A soldering robot draws off fumes through a nozzle on a sheet steel post. The post needs a foot that holds it to the base plate.

Datum: the post's outer front left corner.
- The post is an angle of 2 mm steel: 18 mm wide along the front and 12 mm deep along the left side, with a 4 mm outside radius at the corner. It is to be joined to the foot for good.
- The base plate has two M3 threads, both 11 mm to the right, at 9 and 23 mm back. Washers are 7 mm across.
- The nozzle must be movable about 1.5 mm to either side, to centre it on the iron.
- Pushing the hose in loads the nozzle with 30 N toward the front, 49 mm to the right and 107 mm above the base.
- 400 a year, in the machine's painted finish.

Post and foot become one welded piece, so the foot is structural steel, S355, laser cut flat and powder coated together with the post. Its outline follows the angle: 18 mm wide, with the same 4 mm radius at the front left corner. Both legs then stand fully on it for welding.

It runs 29 mm back, past the rear screw's washer. The push at the nozzle tips the post forward with 30 × 107 = 3,210 N·mm, and the rear screw holds most of that, with about 121 N. Behind the post's side leg the foot bends with 121 × 11 mm. At 18 × 3 mm this is about 50 MPa, so 3 mm is enough.

The holes are slots across the machine, 6.5 mm long and 3.4 mm wide. They let the post shift 1.5 mm each way. The push also twists the foot with 30 × 38 mm, so each tightened screw must hold 81 N by friction.

The part in CadQuery (millimetres):

```python
"""Post foot. Both legs of the post's angle are welded to it."""

import cadquery as cq

CLEAR = {2: 2.4, 2.5: 2.9, 3: 3.4, 4: 4.5, 5: 5.5}
POST_T = 2
POST_LEG = 18
POST_FOOT = 29
SOLE_T = 3
POST_SCREWS = [(11, 9), (11, 23)]


result = (
    cq.Workplane("XY")
    .box(POST_LEG, POST_FOOT, SOLE_T, centered=False)
    .edges("|Z and <X and <Y")
    .fillet(2 * POST_T)
    .edges("|Z and >Y")
    .fillet(2)
    .faces(">Z")
    .workplane(origin=(0, 0, 0))
    .pushPoints(POST_SCREWS)
    .slot2D(6.5, CLEAR[3])
    .cutThruAll()
)
```
